Our firefighting robot sprays itself against radiant heat. Your part takes 20 L/min from the main water pipe to the spray's solenoid valve, past the shut-off valve of the cannon. Sixty a year.

The datum is on the axis of the main pipe (88.9 × 3 stainless), at the tap-off; x runs forward. The shut-off valve fills a 132 mm square around the axis from x 44 to 178, with corners rounded to 14 mm. Its actuator occupies the left side.

The solenoid valve has a G1/2 female thread, 16 mm deep, facing down. Its lower face is at x 263, 72 mm to the right and 125 mm up. Just below it, from 106 to 112 mm up, is a steel roof with a 26 mm hole on the same centre. The valve with its coil reaches 92 mm out from that centre. The cannon's swivel stands on the roof from x 307 forward, only 44 mm ahead of it.

Pressure is 1.2 MPa, tested at 1.8. The water may be dirty.

One bent pipe does this without fittings that could leak under the roof. I use DN15 stainless, 21.3 × 2.6, which welds to the main pipe. At 20 L/min the water moves at only 1.6 m/s.

The pipe leaves at 45 degrees, up and to the right. With its axis 102 mm out it lies 72 mm to the right, straight under the solenoid valve's centre, and clears the rounded corner of the shut-off valve by about 4 mm. Two right-angle bends of 32 mm radius, one and a half diameters, lead forward and then up.

The lower end is cut square and reaches 3 mm into the main bore, so it fills the curved opening without being shaped to it.

The upper end stands 139 mm up and has 14 mm of G1/2 thread, all of it above the roof. About 1.3 mm of wall remains under the thread, which at 1.8 MPa carries some 11 MPa. The thread is parallel and does not seal by itself, so the solenoid valve goes on with thread sealant. It must be screwed on before the cannon's swivel is mounted, as it cannot turn past it afterwards.

The model, in OpenSCAD:

```openscad
// Cooling tap. It passes by the main valve, so that the spray runs while the jet is shut off; its end is threaded G1/2.

$fn = 192;
eps = 0.01;

G_HALF = 20.955;
PEDESTAL_Z = 850;
PEDESTAL_T = 6;
PIPE_D = 88.9;
PIPE_WALL = 3;
ELBOW_R = 76;
PIPE_BORE = PIPE_D - 2 * PIPE_WALL;
FLANGE_T = 16;
FLANGE_NECK = 14;
PIPE_Z = PEDESTAL_Z - PEDESTAL_T - FLANGE_T - FLANGE_NECK - ELBOW_R;

// DN15, from ahead of the main valve
BRANCH_X = -128;
BRANCH_LEAN = 45;
BRANCH_OUT = 102;
BRANCH_R = 32;
BRANCH_D = 21.3;
BRANCH_WALL = 2.6;

TAP_X = 135;
TAP_Y = -BRANCH_OUT * sin(BRANCH_LEAN);
TAP_TOP = 877;

SOCKET_FOOT = PIPE_BORE / 2 - 3;
TAP_END = [TAP_X - BRANCH_X, TAP_Y, TAP_TOP - PIPE_Z];
TAP_THREAD = 14;

// A plain ring; here it is the cutter that turns the pipe's end down to the thread's diameter.
module ring(bore, outside, high) {
    difference() {
        cylinder(d = outside, h = high);
        translate([0, 0, -eps]) cylinder(d = bore, h = high + 2 * eps);
    }
}

// A quarter bend in the XZ plane, about the origin, from the angle start.
module bend(d, start) {
    rotate([90, 0, 0]) rotate([0, 0, start])
        rotate_extrude(angle = 90) translate([BRANCH_R, 0]) circle(d = d);
}

// A solid rod along the branch, longer by extra at both ends.
module branch(d, extra = 0) {
    low = BRANCH_OUT * cos(BRANCH_LEAN) + BRANCH_R;

    // out of the main pipe and along it
    rotate([BRANCH_LEAN, 0, 0]) {
        translate([0, 0, SOCKET_FOOT - extra])
            cylinder(d = d, h = BRANCH_OUT - BRANCH_R - SOCKET_FOOT + extra + eps);
        translate([BRANCH_R, 0, BRANCH_OUT - BRANCH_R]) bend(d, 90);
        translate([BRANCH_R - eps, 0, BRANCH_OUT]) rotate([0, 90, 0])
            cylinder(d = d, h = TAP_END[0] - 2 * BRANCH_R + 2 * eps);
    }

    // up to the tap
    translate([TAP_END[0] - BRANCH_R, TAP_Y, low]) bend(d, 270);
    translate([TAP_END[0], TAP_Y, low - eps])
        cylinder(d = d, h = TAP_END[2] - low + extra + eps);
}

module tap_pipe() {
    difference() {
        branch(BRANCH_D);
        branch(BRANCH_D - 2 * BRANCH_WALL, extra = 1);
        translate(TAP_END - [0, 0, TAP_THREAD])
            ring(G_HALF, 2 * BRANCH_D, TAP_THREAD + eps);
    }
}

tap_pipe();
```
